This cap closes the fore end of the electronics housing on a surface craft. Everything electrical passes through it, and it carries the tray inside. Datum: the tube's end face, on its axis.

- Tube: 200 mm outside, ground to 192 mm inside for 40 mm, with a lead-in. Six 5.5 mm radial holes, 9 mm from the end.
- Connectors: two M20, four M16 and one M12, with hexagons 27, 22 and 19 mm across flats and 20 mm stems. Hands must reach every plug.
- Tray: its upright lip bears on the cap's inner face from 35 to 7 mm below the axis. M5 screws at y ±15 and ±45, 17 mm below the axis. Motor controllers' heat arrives here and must reach the water.
- A drawing handle takes four M6 screws at y ±20, 84 mm above and below the axis.

Test load: full vacuum inside. Sea water outside. Twelve a year.

Heat has to cross the cap into the sea, and the seal needs round, true diameters. That means aluminium, turned from 6061 bar in two chuckings, then drilled, tapped and hard anodised.

A 10 mm flange covers the tube's end. The spigot is 191.8 mm across and 36 mm deep, with two O-ring grooves 186.4 mm in diameter. In the 192 mm bore that leaves 2.8 mm for a 3.5 mm ring, a squeeze of one fifth. Both grooves lie inboard of the radial M5 threads, so those holes stay outside the seal.

The middle is 18 mm thick. Connector stems get a full thread there, and the tray's M5 holes stay blind. Full vacuum bends it at only about 1.24 × 0.1 × (77/18)² = 2.3 MPa before the ports are counted.

All seven ports sit above the tray's lip, at least 37 mm apart, so each plug can be gripped. The spigot is hollowed to 154 mm to save weight and admit the tray.

The model, in OpenSCAD:

```openscad
// Electronics cap. It carries the tray and every connector, so that the whole is wired on the bench and slides in as one.
//
// z points forward out of the tube, from its end face; x runs to port (the brief's y), and y up.

$fn = 96;
eps = 0.01;

SIDES = [1, -1];  // port, starboard
PITCH = [[3, 0.5], [4, 0.7], [5, 0.8], [6, 1], [8, 1.25], [10, 1.5], [12, 1.5], [16, 1.5], [20, 1.5], [22, 1.5]];  // fine from M12
TUBE_D = 200;
SEAL_BORE = 192;
CAP_FLANGE = 10;
CAP_SPIGOT = 36;
CAP_FLOOR = 8;
CAP_HOLLOW = 154;
CAP_PLAY = 0.2;
CAP_SCREW_Z = 9;
CAP_SCREW_ANGLES = [0:60:300];
GROOVE_D = 186.4;
GROOVE_W = 4.3;
GROOVE_Z = [-19, -28];
// thread, places
ELECTRONICS_PORTS = [
    [20, [[19, 10], [-19, 10]]],   // Power connector
    [16, [[56, 10], [-56, 10]]],   // Connector
    [16, [[38, 47], [-38, 47]]],   // Motor connector
    [12, [[0, 57]]],               // Servo connector
];
STAY_PITCH = 40;
STAY_DROP = 84;
TRAY_SCREWS = [for (y = [45, -45, 15, -15]) [y, -17]];

SPIGOT_R = (SEAL_BORE - CAP_PLAY) / 2;
CAP_OUTSIDE = [
    [SPIGOT_R - 1, -CAP_SPIGOT],
    [SPIGOT_R, -CAP_SPIGOT + 3],
    [SPIGOT_R, 0],
    [TUBE_D / 2, 0],
    [TUBE_D / 2, CAP_FLANGE - 2],
    [TUBE_D / 2 - 2, CAP_FLANGE],
];
CAP_MOUTH = [
    [CAP_HOLLOW / 2, -CAP_SPIGOT + 0.5],
    [CAP_HOLLOW / 2 + 0.5, -CAP_SPIGOT],
];
STAY_TAPS = [for (k = SIDES) [k * STAY_PITCH / 2, -STAY_DROP]];

function pitch(d) = lookup(d, PITCH);
function tap_drill(d) = round((d - pitch(d) + 0.01) * 10) / 10;

// A tapped hole, down from the origin. A thread is drawn at its major diameter, over three more pitches of its tap drill.
module tapped_hole(d, depth) {
    translate([0, 0, -depth])
        cylinder(d = d, h = depth + eps);
    translate([0, 0, -depth - 3 * pitch(d)])
        cylinder(d = tap_drill(d), h = depth + 3 * pitch(d));
}

module cap_body() {
    rotate_extrude($fn = 360)
        difference() {
            polygon(concat(
                CAP_OUTSIDE,
                [[0, CAP_FLANGE], [0, -CAP_FLOOR], [CAP_HOLLOW / 2, -CAP_FLOOR]],
                CAP_MOUTH
            ));
            for (z = GROOVE_Z)
                translate([GROOVE_D / 2, z - GROOVE_W / 2])
                    square([SPIGOT_R - GROOVE_D / 2 + 1, GROOVE_W]);
        }
}

module cap_drilling() {
    for (a = CAP_SCREW_ANGLES)
        rotate([0, 0, a])
            translate([SPIGOT_R, 0, -CAP_SCREW_Z])
                rotate([0, 90, 0])
                    tapped_hole(5, 10);

    for (p = STAY_TAPS, k = SIDES)
        translate([p[0], k * p[1], CAP_FLANGE])
            tapped_hole(6, 13);
}

module port_drilling(ports) {
    for (port = ports, p = port[1])
        translate([p[0], p[1], CAP_FLANGE])
            tapped_hole(port[0], CAP_FLANGE + CAP_FLOOR + 3);
}

module tray_drilling() {
    for (p = TRAY_SCREWS)
        translate([p[0], p[1], -CAP_FLOOR])
            rotate([180, 0, 0])
                tapped_hole(5, 11);
}

difference() {
    cap_body();
    cap_drilling();
    port_drilling(ELECTRONICS_PORTS);
    tray_drilling();
}
```
